- Upright of a take-out robot; carries a swinging frame, valves and control box. Turns by hand on a base.
- Datum: pivot axis, z from the platen, frame towards −x.
- Base top z = 122. A 40 mm post is fixed in the column up to z = 168, with a 46 × 4 mm collar at z = 122. A locking screw, M12 × 1.25 with 10 mm pilot, at x = −85.
- Swing axis along x, z = 540: bearing 52 × 15 from x = −62, bearing 47 × 12 from x = 55. Caps 80 mm with a 51.9 × 4.2 mm spigot, four M5 on a 65 mm circle, at x = −66 and 72.
- Cylinder stud M12: x = 64, z = 136.
- M5 for valve plate, x = −64: (y, z) = (±31, 280), (±31, 365), (31, 470).
- M5 for box, y = −53.5: (x, z) = (−46, 503), (±35, 503), (±35, 214).
- M5 for filter, y = 53.5: (3, 275), (37, 275).
- M8 for shipping lock, plugged in use: from (61, −37.5, 577.5) square towards the swing axis.
- Fifteen leads cross at z = 452.
- Stop force 0.45 kN sideways at x = −420, z = 540.
- 400 a year.

Bearing seats, post seat and pads on four sides would make a weldment of many pieces. One A356 sand casting round one core holds them all, and 400 a year pays for the pattern.

The stop force twists the column with 0.45 kN × 0.42 m = 189 N m. In a 124 × 110 mm box with 8 mm walls that is about 1 MPa, so pouring sets the wall, not strength. The pattern parts at x = 0 with 1° draft, and most machined faces carry 2 mm of stock. The core reaches out through the bearing bores, the post hole and two 44 mm side windows, which then pass the leads.

The rear bearing's 47 mm bore is smaller than the front one's 52, so both can be bored from the front in one set-up, and the step gives the front bearing its shoulder. A 60 mm wide block inside the foot gives the post 42 mm of press length. The locking screw's pilot runs in a reamed bore below its thread, which keeps bending out of the thread.

The part in FreeCAD (millimetres):

```python
"""Column."""

import math
import FreeCAD as App
import Part
from FreeCAD import Vector

X, Y, Z = Vector(1, 0, 0), Vector(0, 1, 0), Vector(0, 0, 1)
COARSE = {3: 0.5, 4: 0.7, 5: 0.8, 6: 1, 8: 1.25, 10: 1.5, 12: 1.75}
LEAD_IN = 0.5
DRILL_POINT = 140


def reamed(d, depth, way, points, lead_in=LEAD_IN):
    """H7 seats with a lead-in; blind ones have a flat floor."""
    r = d / 2
    section = [(0, -1), (r + lead_in, -1)]
    if lead_in:
        section += [(r + lead_in, 0), (r, lead_in)]
    return [*section, (r, depth), (0, depth)], way, points


def tapped(d, depth, way, points, blind=True, pitch=None):
    """Threads; blind ones are drilled three pitches deeper."""
    r, pitch = d / 2, pitch or COARSE[d]
    section = [(0, -1), (r, -1), (r, depth)]
    if blind:
        drill, floor = r - pitch / 2, depth + 3 * pitch
        point = drill / math.tan(math.radians(DRILL_POINT / 2))
        section += [(drill, depth), (drill, floor), (0, floor + point)]
    else:
        section.append((0, depth))
    return section, way, points


def recessed(d, depth, way, points):
    """Flat-bottomed recesses and spot faces."""
    return [(0, -1), (d / 2, -1), (d / 2, depth), (0, depth)], way, points


def on_circle(radius, angles):
    return [(radius * math.cos(math.radians(a)), radius * math.sin(math.radians(a))) for a in angles]


def both(value):
    return (-value, value)


AXIS_HEIGHT = 540
DRAFT = 1
STOCK = 2  # on cast faces that are machined
COLUMN_X, COLUMN_Y, COLUMN_CORNER, COLUMN_WALL = 62, 55, 10, 8  # half sizes
SPLIT = 122  # where the column stands on the base
SIDE_FLAT = 53.5
POST_D, POST_RIB = 40, 30
STOP_RADIUS = 85
INDEX_THREAD = 12
INDEX_PILOT = 10
INDEX_PITCH, INDEX_TAPPED = 1.25, 13  # the boss is tapped from above; the reamed bore under the thread guides the pilot and takes its bending
LUG_REACH = 96
POST_COLLAR = 4
HEAD_FRONT, HEAD_REAR, HEAD_FRONT_D, HEAD_REAR_D = -66, 72, 82, 106
HEAD_BOSS_D, HEAD_BOSS_X = 76, (-42, 48)
COLUMN_FLOOR, COLUMN_RIB_Z = 134, 170
BEARING_D = 52
BEARING_W = 15
FRONT_BEARING_X = -62
REAR_BEARING_D = 47
CAP_RECESS = 4.5
CAP_SCREWS = on_circle(32.5, (45, 135, 225, 315))
STOP_BOSS_D, STOP_BOSS_TOP = 24, 148
STUD_Z, STUD_FACE, STUD_PAD, STUD_THREAD, STUD_THREAD_L = 136, 64, 32, 12, 24  # the swing cylinder's pivot
WINDOW_Z, WINDOW_D = 452, 44
GUARD_FACE = -64
GUARD_PAD_D = 18
GUARD_SCREWS = [(-31, 280), (31, 280), (-31, 365), (31, 365), (31, 470)]
BOX_FLAT_Z, FILTER_FLAT_Z = (196, 513), (255, 295)
BOX_SCREWS = [(-46, 503), (-35, 503), (35, 503), (-35, 214), (35, 214)]
FILTER_X, FILTER_Z = 20, 240
FILTER_SCREWS = [(FILTER_X + x, FILTER_Z + 35) for x in both(17)]
SHIPPING_WAY = Vector(0, 1, -1).normalize()
COLUMN_HOLES = {
    "front bearing": reamed(BEARING_D, FRONT_BEARING_X + BEARING_W - HEAD_FRONT, X, [(HEAD_FRONT, 0, AXIS_HEIGHT)]),
    "rear bearing": reamed(REAR_BEARING_D, HEAD_REAR - HEAD_FRONT, X, [(HEAD_FRONT, 0, AXIS_HEIGHT)], lead_in=0),
    "rear spigot": recessed(BEARING_D, CAP_RECESS, -X, [(HEAD_REAR, 0, AXIS_HEIGHT)]),
    "rear mouth": reamed(REAR_BEARING_D, 1, -X, [(HEAD_REAR - CAP_RECESS, 0, AXIS_HEIGHT)]),
    "front cap": tapped(5, 10, X, [(HEAD_FRONT, y, AXIS_HEIGHT + z) for y, z in CAP_SCREWS]),
    "rear cap": tapped(5, 10, -X, [(HEAD_REAR, y, AXIS_HEIGHT + z) for y, z in CAP_SCREWS]),
    "guard": tapped(5, 11.5, X, [(GUARD_FACE, y, z) for y, z in GUARD_SCREWS], blind=False),
    "stud": tapped(STUD_THREAD, STUD_THREAD_L + 3, -X, [(STUD_FACE, 0, STUD_Z)]),
    "box": tapped(5, 8.5, Y, [(x, -SIDE_FLAT, z) for x, z in BOX_SCREWS], blind=False),
    "filter": tapped(5, 8.5, -Y, [(x, SIDE_FLAT, z) for x, z in FILTER_SCREWS], blind=False),
    "collar": recessed(47, POST_COLLAR, Z, [(0, 0, SPLIT)]),
    "post": reamed(POST_D, COLUMN_RIB_Z - SPLIT - POST_COLLAR + 1, Z, [(0, 0, SPLIT + POST_COLLAR)]),
    "index": reamed(INDEX_PILOT, STOP_BOSS_TOP - SPLIT + 1, Z, [(-STOP_RADIUS, 0, SPLIT)]),
    "index thread": tapped(INDEX_THREAD, INDEX_TAPPED, -Z, [(-STOP_RADIUS, 0, STOP_BOSS_TOP)], pitch=INDEX_PITCH),
    "shipping lock": tapped(8, 13, SHIPPING_WAY, [Vector(61, 0, AXIS_HEIGHT) - SHIPPING_WAY * (HEAD_REAR_D / 2)]),
}
GUARD_Z = (260, 557)


def taper(length, draft=DRAFT):
    """How far a drafted face leans over a length."""
    return length * math.tan(math.radians(draft))


def block(xs, ys, zs):
    return Part.makeBox(xs[1] - xs[0], ys[1] - ys[0], zs[1] - zs[0], Vector(xs[0], ys[0], zs[0]))


def bar(d, at, way, length, draft=0):
    if draft:
        return Part.makeCone(d / 2, d / 2 - taper(length, draft), length, Vector(*at), way)
    return Part.makeCylinder(d / 2, length, Vector(*at), way)


def outline(corners, origin, u_dir=X, v_dir=Y):
    """A wire through corners (u, v) or (u, v, radius)."""
    points = [origin + u_dir * corner[0] + v_dir * corner[1] for corner in corners]
    bends = []
    for k, corner in enumerate(corners):
        point = points[k]
        radius = corner[2] if len(corner) > 2 else 0
        if radius:
            before = (points[k - 1] - point).normalize()
            after = (points[(k + 1) % len(points)] - point).normalize()
            half = before.getAngle(after) / 2
            setback = radius / math.tan(half)
            middle = point + (before + after).normalize() * (radius / math.sin(half) - radius)
            bends.append((point + before * setback, middle, point + after * setback))
        else:
            bends.append((point,))
    edges = []
    for k, bend in enumerate(bends):
        edges.append(Part.LineSegment(bends[k - 1][-1], bend[0]).toShape())
        if len(bend) == 3:
            edges.append(Part.Arc(*bend).toShape())
    return Part.Wire(edges)


def mirrored(half, axis):
    """Corners of a symmetric outline, from one half; axis 0 turns u round, 1 turns v."""
    return [*half, *(tuple(-value if k == axis else value for k, value in enumerate(corner)) for corner in reversed(half))]


def make_holes(part, table):
    for section, way, points in table.values():
        profile = [Vector(r, 0, z) for r, z in section]
        cutter = Part.Face(Part.makePolygon([*profile, profile[0]])).revolve(Vector(0, 0, 0), Z, 360)
        for point in points:
            place = App.Placement(Vector(point), App.Rotation(Z, way))
            part = part.cut(cutter.transformed(place.toMatrix()))
    return part


def column_section():
    """Half the column's plan, with draft from the parting at x = 0."""
    narrow = COLUMN_Y - taper(COLUMN_X)
    return [(COLUMN_X, narrow, COLUMN_CORNER), (0, COLUMN_Y, 0), (-COLUMN_X, narrow, COLUMN_CORNER)]


def stud_pad(x, low):
    """The stud pad's outline at x."""
    inset = taper(x - COLUMN_X + 2, 3)
    side, radius = STUD_PAD / 2 - inset, STUD_PAD / 2 - 2 - inset
    bottom, top = low - STUD_PAD + inset, STUD_Z + STUD_PAD / 2 - inset
    return outline([(-side, bottom, radius), (side, bottom, radius), (side, top, radius), (-side, top, radius)], X * x, Y, Z)


def stop_boss(low):
    """Carries the index screw."""
    half = STOP_BOSS_D / 2
    plan = [(2 - COLUMN_X, -half - 1), (2 - COLUMN_X, half + 1), (-LUG_REACH, half, half - 1), (-LUG_REACH, -half, half - 1)]
    boss = Part.Face(outline(plan, Z * (low - 2))).extrude(Z * 40)
    root, top = 3 - COLUMN_X, STOP_BOSS_TOP + 0.5
    side = [(root, 0), (root, top), (root - 50, top - taper(50)), (root - 50, 0)]
    return boss.common(Part.Face(outline(side, Y * -COLUMN_Y, X, Z)).extrude(Y * (2 * COLUMN_Y)))


def is_hollow(edge):
    """Whether an edge of the skin is an inside corner, where a boss or pad meets the column."""
    c = edge.CenterOfMass
    on_end = abs(abs(c.x) - COLUMN_X) < 0.01 and abs(c.y) < 43 and SPLIT - 3 < c.z < AXIS_HEIGHT + 20
    round_head = COLUMN_X - 6 < c.x < COLUMN_X + 0.01 and c.z > AXIS_HEIGHT - 60
    return on_end or round_head


def column_skin():
    low = SPLIT - STOCK - 2
    skin = Part.Face(outline(mirrored(column_section(), 1), Z * (low - 2))).extrude(Z * (AXIS_HEIGHT - low + 2))
    crown = Part.Face(outline([(COLUMN_X, 0), *column_section(), (-COLUMN_X, 0)], Z * AXIS_HEIGHT))
    rear = bar(HEAD_REAR_D, (COLUMN_X - 12, 0, AXIS_HEIGHT), X, HEAD_REAR + STOCK - COLUMN_X + 12, draft=DRAFT)
    rear = rear.makeFillet(5, [e for e in rear.Edges if abs(e.CenterOfMass.x - HEAD_REAR - STOCK) < 0.01])
    parts = [
        crown.revolve(Z * AXIS_HEIGHT, X, 180),
        rear,
        bar(HEAD_FRONT_D, (2 - COLUMN_X, 0, AXIS_HEIGHT), -X, 2 - COLUMN_X - HEAD_FRONT + STOCK, draft=3),
    ]
    for y, z in GUARD_SCREWS:
        parts.append(bar(GUARD_PAD_D, (2 - COLUMN_X, y, z), -X, 2 - COLUMN_X - GUARD_FACE + STOCK, draft=3))
    parts.append(Part.makeLoft([stud_pad(x, low) for x in (COLUMN_X - 2, STUD_FACE + STOCK)], True, True))
    parts.append(stop_boss(low))
    for part in parts:
        skin = skin.fuse(part).removeSplitter()
    skin = skin.cut(block(both(200), both(200), (0, low))).removeSplitter()
    return skin.makeFillet(3, [e for e in skin.Edges if is_hollow(e)])


def room_section(x):
    """The outline of the column's inside at x, with draft from the parting at x = 0."""
    inset = taper(abs(x))
    inner = COLUMN_Y - COLUMN_WALL
    half = [
        (POST_RIB + inset, COLUMN_RIB_Z + inset, 5 + inset),
        (POST_RIB + inset, COLUMN_FLOOR + inset, 5 - inset),
        (inner - inset, COLUMN_FLOOR + inset, 5 - inset),
        (inner - inset, AXIS_HEIGHT + inner - inset, inner - 1 - inset),
    ]
    return outline(mirrored(half, 0), X * x, Y, Z)


def room():
    """A core that fills the column's inside."""
    end = COLUMN_X - COLUMN_WALL
    core = Part.makeLoft([room_section(x) for x in (-end, 0, end)], True, True)
    return core.makeFillet(3, [e for e in core.Edges if abs(abs(e.CenterOfMass.x) - end) < 0.01])


def column_core():
    core = room()
    for x, way in zip(both(COLUMN_X), (X, -X)):  # the bearings' bosses
        core = core.cut(bar(HEAD_BOSS_D, (x, 0, AXIS_HEIGHT), way, abs(x - HEAD_BOSS_X[x > 0]), draft=3))
    rims = [
        e for e in core.Edges
        if isinstance(e.Curve, Part.Circle)
        and abs(e.Curve.Radius - HEAD_BOSS_D / 2) < 1
        and abs(e.Curve.Center.x) > HEAD_BOSS_X[1] + 1
    ]
    core = core.makeFillet(3, rims)
    return core.multiFuse([
        bar(REAR_BEARING_D - 3 * STOCK, (HEAD_FRONT - 30, 0, AXIS_HEIGHT), X, HEAD_REAR - HEAD_FRONT + 60),
        bar(BEARING_D - 3 * STOCK, (FRONT_BEARING_X + BEARING_W - STOCK, 0, AXIS_HEIGHT), -X, FRONT_BEARING_X + BEARING_W - STOCK - HEAD_FRONT + 30),
        bar(POST_D - 3 * STOCK, (0, 0, SPLIT - 40), Z, COLUMN_RIB_Z - SPLIT + 50),
        bar(WINDOW_D, (0, -COLUMN_Y - 30, WINDOW_Z), Y, 2 * COLUMN_Y + 60),
    ]).removeSplitter()


def make_column():
    column = column_skin().cut(column_core())
    for cutter in (
        block(both(200), both(200), (0, SPLIT)),
        block((HEAD_FRONT - 10, HEAD_FRONT), both(COLUMN_Y), (AXIS_HEIGHT - COLUMN_Y, AXIS_HEIGHT + COLUMN_Y)),
        block((HEAD_REAR, HEAD_REAR + 10), both(COLUMN_Y), (AXIS_HEIGHT - COLUMN_Y, AXIS_HEIGHT + COLUMN_Y)),
        block((GUARD_FACE - 10, GUARD_FACE), both(COLUMN_Y), (GUARD_Z[0], AXIS_HEIGHT - COLUMN_Y)),
        block((STUD_FACE, STUD_FACE + 10), both(COLUMN_Y), (SPLIT, COLUMN_RIB_Z)),
        block(both(COLUMN_X), (-COLUMN_Y - 1, -SIDE_FLAT), BOX_FLAT_Z),
        block(both(COLUMN_X), (SIDE_FLAT, COLUMN_Y + 1), FILTER_FLAT_Z),
    ):
        column = column.cut(cutter)
    return make_holes(column.removeSplitter(), COLUMN_HOLES).removeSplitter()


result = make_column()
Part.show(result)
```
